- Two of these plates hold the rear eye of the electric strut that lifts a mower's dozer blade. All positions are from the pin's axis.
- The eye is 18 mm wide and sits between the plates on a 10 mm shoulder screw.
- Steel to weld to: a 31.75 mm square cross tube, its axis 62 mm above and 2 mm behind. Also a front wall whose back face is 53 mm ahead, from 44 mm above the pin upward, and a level top sheet whose underside is 106 mm above.
- The strut points forward and swings from 2° below level to 9° above. Its body begins 23 mm ahead of the pin and, in line with the plates, reaches up to 22 mm above the strut's axis.
- The strut holds up to 6 kN, nearly level, in either direction; the pair shares it.
- It gets mud and hosing. We need 800 a year.

Each plate takes 3 kN at a pin well below the steel that can hold it, so bending in its own plane decides the shape. It is laser cut from 4.76 mm S235 and welded in.

Below the frame the plate is a 30 mm wide tongue, which stays clear of the strut's body. At the tongue's root, 28 mm above the pin, the stress is 3,000 × 28 / (4.76 × 30² / 6) = 118 MPa, half the yield of S235. Above that the front edge slopes out to the front wall, and a 10 mm radius eases the corner. With the strut 9° up, the top rear edge of its body is 19.3 mm ahead of the pin and 25.3 mm above it. A slope that started 22 mm above the pin would bring the stress down to 92 MPa, but that edge would be 0.3 mm inside the plate. From 28 mm the slope leaves it a gap of 3 mm.

The upper part fills the space between wall, top sheet and tube. It can be welded to all three, so the load doesn't hang on the tube alone. The hole is 10.4 mm for the 10 mm screw, with 9.8 mm of steel ahead of and behind it.

The part in CadQuery (millimetres):

```python
"""Frame strut lug, in the mower's coordinates: the pin's axis is at x = -372, z = 208; forward is -x, up is +z."""

import cadquery as cq

SHEET = 3.04
PLATE = 4.76
RAIL_Z = 317
FRONT_X = -428
FRONT_LOW = 252
FRAME_TUBE = 31.75
FRAME_TUBES = ((311, 150), (-370, 270))
STRUT_REAR = (-372, 208)


def make_frame_strut_lug():
    (x, z), web, under = STRUT_REAR, FRONT_X + SHEET, RAIL_Z - SHEET
    tube_x, tube_z = (v - FRAME_TUBE / 2 for v in FRAME_TUBES[1])
    lug = (
        cq.Workplane("XZ")
        .polyline([
            (x - 15, z - 15),
            (x + 15, z - 15),
            (x + 15, tube_z),
            (tube_x, tube_z),
            (tube_x, under),
            (web + 6, under),
            (web, under - 6),
            (web, FRONT_LOW + 4),
            (x - 15, z + 28),  # the slope starts above the strut's body at the top of its swing
        ])
        .close()
        .moveTo(x, z)
        .circle(5.2)
        .extrude(PLATE / 2, both=True)
    )
    lug = lug.edges("|Y").edges("<Z").fillet(14)
    return lug.edges("|Y").edges(cq.selectors.NearestToPointSelector((x - 15, 0, z + 28))).fillet(10)


result = make_frame_strut_lug()
```
